- A small robot's display sits behind a smoked lens. This part fills the space between them, keeps dust and stray light out, and pushes the display back so that its retainer stays put by friction during assembly.
- Datum: centre of the window, which is 58 x 41 mm.
- Lens: 66 x 47 mm, corners R1.5, flat at the back.
- Display glass: flat, 69.2 x 50 mm, centred 2 mm to one side of the datum, its front 2 mm behind the lens when assembled.
- Lit picture: 57.6 x 43.2 mm. The part must not show inside the window.
- The display slides in from below, and is pressed forward only at the end.
- Dry rooms, 10 to 30 °C. 30 a year.

The gap is 2 mm and the part has to push, so it must start thicker and stay soft. Self-adhesive black foam, 3 mm thick, is squeezed by a third. Black stops light from leaking sideways, and the adhesive fixes the frame to the lens before the display goes in.

The outline repeats the lens, 66 x 47 with R1.5 corners, so the two can be lined up by their edges. The opening is 59 x 42, which sets the foam back 0.5 mm behind the window's rim on every side. That leaves webs of 3.5 mm at the sides and 2.5 mm above and below.

A laser cuts both contours from sheet without a die, which thirty pieces a year would not repay.

CAD program (CadQuery, mm):

```python
"""Gasket."""

import cadquery as cq

LENS_W = 66
LENS_H = 47
LENS_R = 1.5
GASKET_T = 3
GASKET_WEB_X = 3.5
GASKET_WEB_Z = 2.5

opening = (
    cq.Workplane("XY")
    .rect(LENS_W - 2 * GASKET_WEB_X, LENS_H - 2 * GASKET_WEB_Z)
    .extrude(GASKET_T)
    .edges("|Z")
    .fillet(LENS_R)
)

result = (
    cq.Workplane("XY")
    .rect(LENS_W, LENS_H)
    .extrude(GASKET_T)
    .edges("|Z")
    .fillet(LENS_R)
    .cut(opening)
)
```
